- A soft joint between a plastic arm and the post of a coil unit. It lets the arm give with engine movement and must not work loose.
- Datum: x along the post, from the face of the arm's eye nearest the coil.
- Arm's eye: bore about 17 mm, outside 23 mm, x 0 to 17.5.
- Post: 9 x 4.4 mm with round sides, crossed by a rib 9.6 mm high and 3 mm thick that slopes off over the last 6 mm. The post runs from a shoulder at x -2 to a barb at x 21; the barb is 10.4 x 5.8 mm.
- The arm must stay on the bushing, and the bushing on the post.
- Load: about 10 N from bearing drag, acting on the arm 75 mm to one side of the post, plus shaking.
- Next to a warm coil, in air to 110 °C with road salt.
- 50,000 a year.

Heat from the coil decides the material: silicone, compression moulded.

The bushing is 23 mm long and fills the post from shoulder to barb, so it has no room to creep. Its cross-shaped hole is 0.3 mm smaller on each side than the post and the full height of its rib, and grips them. The cross also stops it turning.

In the eye the body is 0.4 mm oversize a side. A lip of 9.8 mm radius pops out behind the eye, and a collar 23 mm across and 3.5 mm thick stays in front, so the arm is trapped between them. The lip has a sloped lead-in for pushing it through, but the slope starts at 8.9 mm radius, about 0.5 mm a side wider than the eye's front mouth, so the soft end must be squeezed in first.

At least 3.4 mm of rubber remains between post and eye, which is what lets the arm move. The collar's edge gives the mould a natural parting line, and the small lip strips out of the tool by stretching.

CAD program (FreeCAD, mm):

```python
"""Bushing. It is built along z, which is the brief's x, with z 0 at the same face of the eye.

The constants ending in _x count from the clutch's axis, 50 mm before that face.
"""

import FreeCAD as App
import Part
from FreeCAD import Vector

bracket_x = 40.5
bracket_w = 15
post_w = 9
post_h = 4.4
post_x = bracket_x + bracket_w / 2
barb_x = 71
post_rib_t, post_rib_h = 3, 9.6
eye_x, eye_l, eye_r, eye_bore_r = 50, 17.5, 11.5, 8.5


def circles_at(shape, z):
    return [e for e in shape.Edges
            if isinstance(e.Curve, Part.Circle) and abs(e.Curve.Center.z - z) < 1e-5]


heel, head = post_x - eye_x, barb_x - eye_x
profile = [
    (0, heel), (eye_bore_r + 0.4, heel), (eye_bore_r + 1.3, heel / 2),
    (eye_bore_r + 1.3, 0), (eye_bore_r + 0.5, 0), (eye_bore_r + 0.3, eye_l),
    (eye_r, eye_l), (eye_r, head), (0, head), (0, heel),
]
wire = Part.makePolygon([Vector(r, 0, z) for r, z in profile])
bushing = Part.Face(wire).revolve(Vector(0, 0, 0), Vector(0, 0, 1), 360)
bushing = bushing.makeFillet(1, circles_at(bushing, head))
bushing = bushing.makeFillet(0.5, circles_at(bushing, heel / 2))

# grips the post
r = (post_h - 0.6) / 2
y = (post_w - 0.6) / 2 - r
slot_wire = Part.Wire([
    Part.LineSegment(Vector(r, -y, -head), Vector(r, y, -head)).toShape(),
    Part.Arc(Vector(r, y, -head), Vector(0, y + r, -head), Vector(-r, y, -head)).toShape(),
    Part.LineSegment(Vector(-r, y, -head), Vector(-r, -y, -head)).toShape(),
    Part.Arc(Vector(-r, -y, -head), Vector(0, -y - r, -head), Vector(r, -y, -head)).toShape(),
])
slot = Part.Face(slot_wire).extrude(Vector(0, 0, 2 * head))
rib_l, rib_w = post_rib_h - 0.6, post_rib_t - 0.6
rib = Part.makeBox(rib_l, rib_w, 2 * head, Vector(-rib_l / 2, -rib_w / 2, -head))

result = bushing.cut(slot.fuse(rib).removeSplitter()).removeSplitter()
Part.show(result)
```
